- Carries a printer's heated bed along two rails, by twelve wheels under it. One belt pulls it.
- Datum: its centre; x along travel, y across. Stroke ±252.
- Wheels are 24 in diameter, three in each row, at y = ±59.84 and ±120.16. Inner axles are M5. Outer ones sit in eccentrics with a 7.8 boss and 0.8 throw.
- With the carriage in mid-stroke the rails end 337 ahead.
- At the stroke's ends, fixed stops meet its edge at x = ±48, y = 11. At the rear end a motor also stands beyond x = -68.9, from y = 12 to 60.
- The bed stands on four M4 screws at x, y = ±145. One may carry 63 N.
- The belt, 6 wide, lies on top along y = 0, under a clamp with four M3 screws on 20 x 14. It pulls with 60 N.
- An M4 cable clip hangs at (6, -151).
- 1,000 a year.

The stops want a plate only 96 long in the middle, while the bed's screws want one over 290. So the plate is waisted: ±48 near the belt, flaring past the rails to ears that reach ±160.

The outer wheels go at 0 and ±76, which leaves 9 of rail beyond the last axle at full stroke. The inner ones can't follow, because they would hit the motor. At ±54 they clear it by 2.9.

I laser-cut it from 4 mm 6061-T6. With 63 N on one screw, 69 beyond the outer wheel, the 93 mm wide section less its 8 mm hole sees about 19 MPa. Strength is ample; the ears' spring is what to test.

The outer holes are 8 wide and set 0.8 along x, so that the eccentrics start in mid-adjustment. The belt clamp's holes are tapped M3. The rim is chamfered 0.4 on both faces, since hands reach under the bed, and the plate is anodised.

The model, in build123d:

```python
"""Bed carriage."""

import math
from functools import cache
from build123d import *

SIDES = (-1, 1)
CLEAR = {2: 2.2, 3: 3.4, 4: 4.5, 5: 5.5, 8: 9}
EDGE_BREAK = 0.4  # round both faces of the bed's plate and carriage
BAR = 40
SLOT_MOUTH = 8.8
WHEEL_D = 24
WHEEL_TIP = 5.2
PRELOAD = 0.04  # how far the eccentrics press each tyre into its slot
WHEEL_OFF = WHEEL_D / 2 - (SLOT_MOUTH - WHEEL_TIP) / 2 - PRELOAD
AXLE_HOLE = 5.2
ECCENTRIC_HOLE = 8
THROW = 0.8
RAIL_Y = 90
CARRIAGE_T = 4
WAIST = 48
EAR_R = 15
Y_WHEEL_PITCH, LEVEL_PITCH = {-1: 54, 1: 76}, 290  # inside and outside the rails; on screws this far apart the heated bed's rim balances its middle
CLAMP_HOLES = (20, 14)
BED_CLIP = (6, -151)
Z_WHEEL_Y = BAR / 2 + WHEEL_OFF


def outline(*corners):
    """A face through corners (x, y) or (x, y, radius)."""
    points, ends = [Vector(*c[:2]) for c in corners], []
    for k, (c, p) in enumerate(zip(corners, points)):
        a, b = (points[k - 1] - p).normalized(), (points[(k + 1) % len(points)] - p).normalized()
        r, half = c[2] if len(c) > 2 else 0, math.radians(a.get_angle(b)) / 2
        ends.append((p + a * r / math.tan(half), p + (a + b).normalized() * (r / math.sin(half) - r), p + b * r / math.tan(half)) if r else (p, None, p))
    edges = [Edge.make_three_point_arc(*e) for e in ends if e[1] is not None]
    edges += [Edge.make_line(ends[k - 1][2], e[0]) for k, e in enumerate(ends) if (e[0] - ends[k - 1][2]).length > 1e-6]
    face = Face(Wire(edges))
    return face if face.normal_at().Z > 0 else -face


def symmetric(*half):
    """The corners of an outline that is symmetric about its second axis, from those on one side."""
    return [*half, *((-c[0], *c[1:]) for c in reversed(half))]


def grid(across, along, centre=(0, 0)):
    """The corners of a rectangle of holes."""
    return [(centre[0] + i * across / 2, centre[1] + j * along / 2) for i in SIDES for j in SIDES]


def holes(d, *places):
    """Round holes in the sketch at hand."""
    with Locations(*places):
        Circle(d / 2, mode=Mode.SUBTRACT)


def break_rim(plate):
    """Chamfers the outline of the flat plate at hand, on both faces."""
    chamfer([edge for face in plate.faces().filter_by(Plane.XY) for edge in face.outer_wire().edges()], EDGE_BREAK)


Y_WHEELS = [(k * Y_WHEEL_PITCH[out], s * (RAIL_Y + out * Z_WHEEL_Y), out > 0) for s in SIDES for out in SIDES for k in (-1, 0, 1)]  # the outer rows are on eccentrics
LEVEL_SCREWS = grid(LEVEL_PITCH, LEVEL_PITCH)


@cache
def make_bed_carriage():
    """Its waist makes room for the motor and the fixed stops at the stroke's ends; the levelling screws stand on short, wide ears beside the outer wheels."""
    ear = LEVEL_PITCH / 2 + EAR_R
    quarter = [(WAIST, 49, 25), (ear, RAIL_Y + Z_WHEEL_Y, 20), (ear, ear, EAR_R)]
    with BuildPart() as carriage:
        with BuildSketch():
            add(outline(*symmetric(*((x, -y, r) for x, y, r in reversed(quarter)), *quarter)))
            holes(AXLE_HOLE, *((x, y) for x, y, outer in Y_WHEELS if not outer))
            holes(ECCENTRIC_HOLE, *((x + THROW, y) for x, y, outer in Y_WHEELS if outer))
            holes(CLEAR[4], *LEVEL_SCREWS, BED_CLIP)
            holes(3, *grid(*CLAMP_HOLES))
        extrude(amount=CARRIAGE_T)
        break_rim(carriage)
    return carriage.part


result = make_bed_carriage()
```
